This shaft drives the two conveyor chains of a letter sorter. One is needed a year. Positions are in mm along the shaft from the middle of the front bearing.

- Bearings: two flanged ball bearings, bore 25, centred at 0 and 828. Their inner rings reach 20 outward from these centres and are held by set screws.
- Conveyor sprocket hubs, bore 25: from 86 to 123 and from 705 to 742. The teeth of both sprockets must line up.
- Drive sprocket, bore 25: hub from 860 to 888, chain line at 864.
- All three hubs have keyways for standard 8 × 7 keys.
- A chain guard's inner face stands at 904.
- Torque: up to 125 N m, where a clutch slips. The drive chain then pulls with 1,630 N. Each conveyor sprocket adds up to 500 N across the shaft.
- Speed: up to 14 rpm, indoors.

The bores fix the diameter at 25 mm, so the question is whether that is enough. The drive chain overhangs the rear bearing by 36 mm: 1,630 N × 36 mm = 59 N m. If the conveyor sprockets pull the opposite way, the moment at the rear one is 59 × 739/828 + 500 × 0.089 = 97 N m, or 63 MPa. With 41 MPa of shear from the torque this makes about 95 MPa, before the keyseat's notch effect.

The drive key is loaded harder. 125 N m at 12.5 mm radius is 10 kN, on a straight flank of 17 × 3.3 mm: about 178 MPa. Normalised C45 of this thickness yields at about 305 MPa, so I choose it over mild steel.

The bar is sawn to 925 mm and chamfered 1 mm at both ends. It runs from −26 to 899, which covers both bearing rings and leaves 5 mm to the guard. Three keyseats, 25 mm long and 4 mm deep, are milled at 109, 719 and 875. They lie on one line, so one setting cuts them all and the sprocket teeth agree.

CAD program (OpenSCAD, mm):

```openscad
// Head shaft, drawn along Z from its front end; the middle of the front bearing is at Z = 26.
//
// The Y values below count from the inside of the frame's front, 19 further along than that middle.

$fn = 96;
eps = 0.01;

function span(ends) = ends[1] - ends[0];

WIDTH = 790;  // inside width of the frame, from Y = 0
CHAIN_Y = 70;
SPROCKET_T = 8;
SHAFT_D = 25;
SHAFT_CHAMFER = 1;
HEAD_SHAFT_Y = [-45, 880];
KEY_W = 8;
KEY_L = 25;
KEY_SEAT = 4;
HUB_Y = CHAIN_Y + SPROCKET_T / 2;
KEY_Y = HUB_Y + 16;
DRIVE_Y = 845;
DRIVE_KEY_Y = DRIVE_Y + 11;
TAIL_KEYS = [KEY_Y, WIDTH - KEY_Y];
HEAD_KEYS = concat(TAIL_KEYS, [DRIVE_KEY_Y]);

module chamfered_shaft(d, length, c) {
    r = d / 2;
    rotate_extrude()
        polygon([
            [0, 0], [r - c, 0], [r, c],
            [r, length - c], [r - c, length], [0, length]
        ]);
}

// Round-ended slot, its length along Y
module slot(length, width) {
    hull()
        for (s = [-1, 1])
            translate([0, s * (length - width) / 2])
                circle(d = width);
}

module shaft(ends, keys) {
    difference() {
        chamfered_shaft(SHAFT_D, span(ends), SHAFT_CHAMFER);
        for (y = keys)
            translate([SHAFT_D / 2 - KEY_SEAT, 0, y - ends[0]])
                rotate([90, 0, 90])
                    linear_extrude(KEY_SEAT + eps)
                        slot(KEY_L, KEY_W);
    }
}

shaft(HEAD_SHAFT_Y, HEAD_KEYS);
```
